- Carries a toy car's wheel shaft in a split plastic housing and takes its end thrust. The same part serves at the inner and outer end of each shaft.
- Shaft: 5 mm steel, up to 780 rpm.
- Housing seat: 7.64 mm across, 6.5 mm deep from the face that takes thrust.
- Space for whatever lies between that face and the rotating shoulder: 1.25 mm at the inner end, 1.2 mm at the outer. The shaft's total end float must stay under 0.5 mm but never reach zero.
- Shoulders: a 7 mm steel collar inside, a 9.4 mm nylon sleeve outside.
- Radial load: about 7 N in driving, 56 N when a child leans on the car.
- Lightly greased, no later care.
- 800,000 a year.

Speed and load are both small. In driving, pressure is 7 / (5 x 6) = 0.2 MPa and the surface moves at 0.2 m/s, which plain acetal handles. The 56 N case gives 1.9 MPa with the car at rest.

- The bore is 5.1 mm, 0.1 mm over the shaft. The body is 7.6 mm across and 5.5 mm long, and fits the seat with 1 mm to spare at its end.
- A flange 9.6 mm across and 1.1 mm thick takes the thrust and is trapped between housing and shoulder. It leaves 0.15 mm inside and 0.1 mm outside, or 0.25 mm of float in all, midway between zero and the limit of 0.5 mm. A 1 mm flange would leave 0.45 mm, too near the limit: two flanges moulded 0.05 mm thin would make it 0.55 mm, before the housing and the sleeve add their own spread. With 1.1 mm the same two flanges make it 0.35 mm, which leaves 0.15 mm for that spread.
- Chamfers of 0.3 mm help the shaft and the seat find the bush.
- The mould feeds the flange's rim, not its face. A gate stub on the face would use up the float.

The part in build123d (millimetres):

```python
"""Bush. Its flange bears at z = 0."""

from build123d import *

BUSH_D, BUSH_BORE, BUSH_L, BUSH_FLANGE = 7.6, 5.1, 5.5, (9.6, 1.1)


def outline(points, r=0, plane=Plane.XY):
    """A polygon as a face, with corners of radius r."""
    face = Face(Wire.make_polygon([(*p, 0) for p in points]))
    return plane * (face.fillet_2d(r, face.vertices()) if r else face)


def turned(points, arc=360):
    """A profile (r, z), revolved about z."""
    return Solid.revolve(outline(points, plane=Plane.XZ), arc, Axis.Z)


(flange_d, flange_t), r, bore = BUSH_FLANGE, BUSH_D / 2, BUSH_BORE / 2
with BuildPart() as bush:
    add(turned([(bore, -flange_t), (flange_d / 2, -flange_t), (flange_d / 2, 0), (r, 0), (r, BUSH_L), (bore, BUSH_L)]))
    rims = bush.edges().filter_by(GeomType.CIRCLE).group_by(Axis.Z)
    chamfer([*rims[-1], rims[0].sort_by(SortBy.RADIUS)[0]], 0.3)

result = bush.part
```
